When a robot's elbow encoder is zeroed, a gauge on the upper link drops a 4 mm wide tongue into a fixed mark on the lower link. I need that mark as a separate piece.

It sits on a flat ledge 68 mm from the elbow's axis. Zero is the point midway between two M3 threads, which lie 28 mm apart along the link. The ledge is bounded by a wall at least 10 mm inward and by the link's rounded edge, 10 mm outward at the middle and just under 8 at 18 mm toward the link's end. The upper link sweeps 14 mm above the ledge. The tongue comes in from the outer side and needs 4 mm of depth.

There is no load but the fitter's hand. Cleanroom, wiped with alcohol; 400 pieces yearly.

A flat plate with a slot is enough: 12 x 36 mm, laser-cut from 1.5 mm 304, which needs no paint that could build up in the notch. At 6 mm either side of the screw line it clears the wall by 4 and stays inside the link's rounded edge.

The notch is 4.15 ± 0.1 mm wide and 4 deep and opens outward, midway between the screws. Behind it 8 mm of metal remain, so the plate doesn't bend when the gauge is pressed in. A notch of just 4 mm would leave the 4 mm tongue no play, and laser cutting holds only about ±0.1 mm, so some plates wouldn't take the gauge; hence the extra 0.15 mm. The fitter always pushes the tongue against the same side of the notch, so that the play of 0.05 to 0.25 mm doesn't make the zero wander.

The two 3.4 mm holes let the plate shift by 0.2 mm. At 68 mm from the axis that is 0.17°, so the plate has to be tightened before the first zeroing and then left alone. The corners are rounded to 2 mm, and tumbling takes off the burr.

CAD program (FreeCAD, mm):

```python
"""Index plate. Its notch takes the gauge that zeroes the elbow's encoder."""

import FreeCAD as App
import Part
from FreeCAD import Vector

CLEAR = {2: 2.4, 2.5: 2.9, 3: 3.4, 4: 4.5, 5: 5.5, 6: 6.6, 8: 9, 10: 11}
SHEET = 1.5


def about(middle, size):
    return (middle - size / 2, middle + size / 2)


INDEX_SIZE = (12, 36)
INDEX_HOLES = about(0, 28)
NOTCH_W = 4.15  # +-0.1, for the gauge's tongue of 4

part = Part.makeBox(INDEX_SIZE[0], INDEX_SIZE[1], SHEET, Vector(-INDEX_SIZE[0] / 2, -INDEX_SIZE[1] / 2, 0))
corners = [e for e in part.Edges if e.BoundBox.ZLength > SHEET / 2]
part = part.makeFillet(2, corners)

notch = Part.makeBox(INDEX_SIZE[0] - 2, NOTCH_W, SHEET, Vector(2, -NOTCH_W / 2, 0))
holes = [Part.makeCylinder(CLEAR[3] / 2, SHEET, Vector(0, y, 0)) for y in INDEX_HOLES]

result = part.cut([notch] + holes).removeSplitter()
Part.show(result)
```
